An ER32 chuck holds a rotating tool by squeezing this sleeve between a tapered socket and a nut. All positions are measured from the sleeve's front face, along its axis.

- Shank: plain, 16 mm h6 down to 15 mm, inserted at least 30 mm.
- Nut seat: 30° a side, bearing on a nose that reaches 33 mm across at 5.2 mm.
- Nut lip: pulls in a groove from 5.5 to 9.1 mm, root diameter 29.2 mm.
- Socket: 8° a side, matching 32 mm across at 12.7 mm; at least 34 mm deep.
- Standard length: 40 mm.
- Nut thrust: 17 kN. Cutting torque: 60 N·m.
- Speed: 15,000 rpm.
- Run-out: 0.02 mm at 50 mm in front of the face.
- It must spring back to accept 16 mm after holding 15 mm.
- Surroundings: chips and water-based coolant.
- Quantity: 5,000 a year.

Going from 16 to 15 mm takes 3.14 mm out of the bore's circumference, at both ends alike if the shank is to run true. Six slots from each end, in turn, make the sleeve a zigzag spring. Each 1 mm slot closes by 0.52 mm at its open end and keeps 0.48 mm. The even spacing keeps it balanced.

The webs are 2.9 mm high at the front and 3.4 mm at the tail, both 6.4 mm long at the bore. They are kept full so that the long segments do most of the bending. A 50 mm saw plunged at mid-length forms both sets.

Spring steel is turned from bar, sawn soft, hardened, then ground on the cones and bore. Thin ties hold the slot mouths until grinding is done. The groove roots get 0.5 mm radii against quench cracks, and 0.3 mm chamfers break the bore's mouths. Some set at the web tips after a 15 mm shank is accepted, and needs testing.

The model, in CadQuery:

```python
"""Collet."""

from math import copysign, radians, sqrt, tan
import cadquery as cq

LENGTH = 40
MAJOR_D = 33  # over the nose's crest, which clicks behind the nut's lip
CREST_LAND = 0.3
NOSE_ANGLE = 30
NOSE_LENGTH = 5.5
GROOVE_WIDTH = 3.6
GROOVE_D = 29.2
TAPER_ANGLE = 8
GAUGE_D = 32
GAUGE_BEHIND_GROOVE = 7.2  # from the groove's front wall
BORE_D = 16  # H7, for a plain h6 shank, within 0.015 run-out to both cones; straight through
CREST_FILLET = 0.1  # on the groove's side
SHOULDER_FILLET = 0.8
GROOVE_FILLET = 0.5
BORE_CHAMFER = 0.3
TAIL_CHAMFER = 0.3
SLOTS_PER_END = 6
SLOT_WIDTH = 1  # the floors are square from the saw, not rounded by a wheel
FRONT_WEB = 2.9  # height above the bore
REAR_WEB = 3.4  # height above the bore
SAW_D = 50
SAW_PAST_BORE = 4
BORE_R = BORE_D / 2
GROOVE_R = GROOVE_D / 2
CREST_Z = -NOSE_LENGTH + CREST_LAND
SHOULDER_Z = -NOSE_LENGTH - GROOVE_WIDTH
GAUGE_Z = -NOSE_LENGTH - GAUGE_BEHIND_GROOVE
SLOT_PITCH = 360 / SLOTS_PER_END
SAW_R = SAW_D / 2
PLUNGE_R = BORE_R - SAW_PAST_BORE + SAW_R
PLUNGE_Z = -LENGTH / 2
FRONT_SLOT = (0, -LENGTH, REAR_WEB)
REAR_SLOT = (-LENGTH, 0, FRONT_WEB)


def nose_r(z):
    """Radius of the nose cone at z."""
    return MAJOR_D / 2 - (z - CREST_Z) * tan(radians(NOSE_ANGLE))


def taper_r(z):
    """Radius of the body taper at z."""
    return GAUGE_D / 2 + (z - GAUGE_Z) * tan(radians(TAPER_ANGLE))


def slot(open_z, web_z, web):
    """The room of one slot, on the +X side of the axis."""
    web_r = BORE_R + web
    saw_reach = sqrt(SAW_R**2 - (PLUNGE_R - web_r) ** 2)
    return (
        cq.Workplane("XZ")
        .moveTo(BORE_R - SAW_PAST_BORE, open_z)
        .lineTo(BORE_R - SAW_PAST_BORE, PLUNGE_Z)
        .tangentArcPoint(
            (web_r, PLUNGE_Z + copysign(saw_reach, web_z - PLUNGE_Z)), relative=False
        )
        .lineTo(web_r, web_z)
        .lineTo(PLUNGE_R, web_z)
        .lineTo(PLUNGE_R, open_z)
        .close()
        .extrude(SLOT_WIDTH / 2, both=True)
    )


def corner(x, z):
    """Selector of the section's corner nearest to (x, z)."""
    return cq.selectors.NearestToPointSelector((x, z, 0))


front_slot, rear_slot = slot(*FRONT_SLOT), slot(*REAR_SLOT)

section = (
    cq.Sketch()
    .polygon(
        [
            (BORE_R, 0),
            (BORE_R, -LENGTH),
            (taper_r(-LENGTH), -LENGTH),
            (taper_r(SHOULDER_Z), SHOULDER_Z),
            (GROOVE_R, SHOULDER_Z),
            (GROOVE_R, -NOSE_LENGTH),
            (MAJOR_D / 2, -NOSE_LENGTH),
            (MAJOR_D / 2, CREST_Z),
            (nose_r(0), 0),
            (BORE_R, 0),
        ]
    )
    .vertices(corner(GROOVE_R, SHOULDER_Z))
    .fillet(GROOVE_FILLET)
    .reset()
    .vertices(corner(GROOVE_R, -NOSE_LENGTH))
    .fillet(GROOVE_FILLET)
    .reset()
    .vertices(corner(taper_r(SHOULDER_Z), SHOULDER_Z))
    .fillet(SHOULDER_FILLET)
    .reset()
    .vertices(corner(MAJOR_D / 2, -NOSE_LENGTH))
    .fillet(CREST_FILLET)
    .reset()
    .vertices(corner(taper_r(-LENGTH), -LENGTH))
    .chamfer(TAIL_CHAMFER)
    .reset()
    .vertices("<X")
    .chamfer(BORE_CHAMFER)
    .reset()
)

collet = cq.Workplane("XZ").placeSketch(section).revolve(360, (0, 0, 0), (0, 1, 0))
for i in range(SLOTS_PER_END):
    angle = i * SLOT_PITCH
    collet = collet.cut(front_slot.rotate((0, 0, 0), (0, 0, 1), angle))
    collet = collet.cut(rear_slot.rotate((0, 0, 0), (0, 0, 1), angle + SLOT_PITCH / 2))

result = collet
```
